A 29.4 mm aluminium piston must not rub on its 30 mm anodised bore. It needs a guide ring in a groove that is 2.4 mm wide and 27.5 mm across at the root.

- A separate shoe sets the height of the rack that joins the pistons, so this guide must leave 0.2 to 0.3 mm of play in the bore, on the diameter
- It goes on over the 29.4 mm land by hand, without tools
- Greased sliding over 18.85 mm, 0 to 60 °C
- Air sealing is done elsewhere
- Two in each actuator, 20,000 a year

With sealing left to another part, the ring can be split, and the split lets it spring over the land. It is moulded in acetal, which slides on anodised aluminium and is elastic enough to close again. One face is flat on the mould's parting, so the tool is simple.

The outside is 29.75 mm, which gives 0.25 mm of play in the bore. It still stands 0.175 mm proud of the piston all round, so the metal can't touch. The inside matches the groove's root at 27.5 mm, and the width of 2.2 mm leaves 0.2 mm endways.

The split is 1.2 mm wide. From 20 to 60 °C the ring grows by about 0.4 mm round its circumference, so the ends don't meet and jam it in the bore.

CAD program (OpenSCAD, mm):

```openscad
// Wear ring. Split, so that it springs over the piston's land.

$fn = 96;

BORE = 30;
WEAR_GROOVE_D = 27.5;
GUIDE_PLAY = 0.25;  // of the wear rings in the bore, on the diameter; the separate shoe alone sets the rack's height
WEAR_RING_D = BORE - GUIDE_PLAY;
WEAR_RING_W = 2.2;
WEAR_RING_GAP = 1.2;

module band() {
    linear_extrude(WEAR_RING_W)
        difference() {
            circle(d = WEAR_RING_D);
            circle(d = WEAR_GROOVE_D);
            rotate(45)
                translate([0, -WEAR_RING_GAP / 2])
                    square([BORE, WEAR_RING_GAP]);
        }
}

band();
```
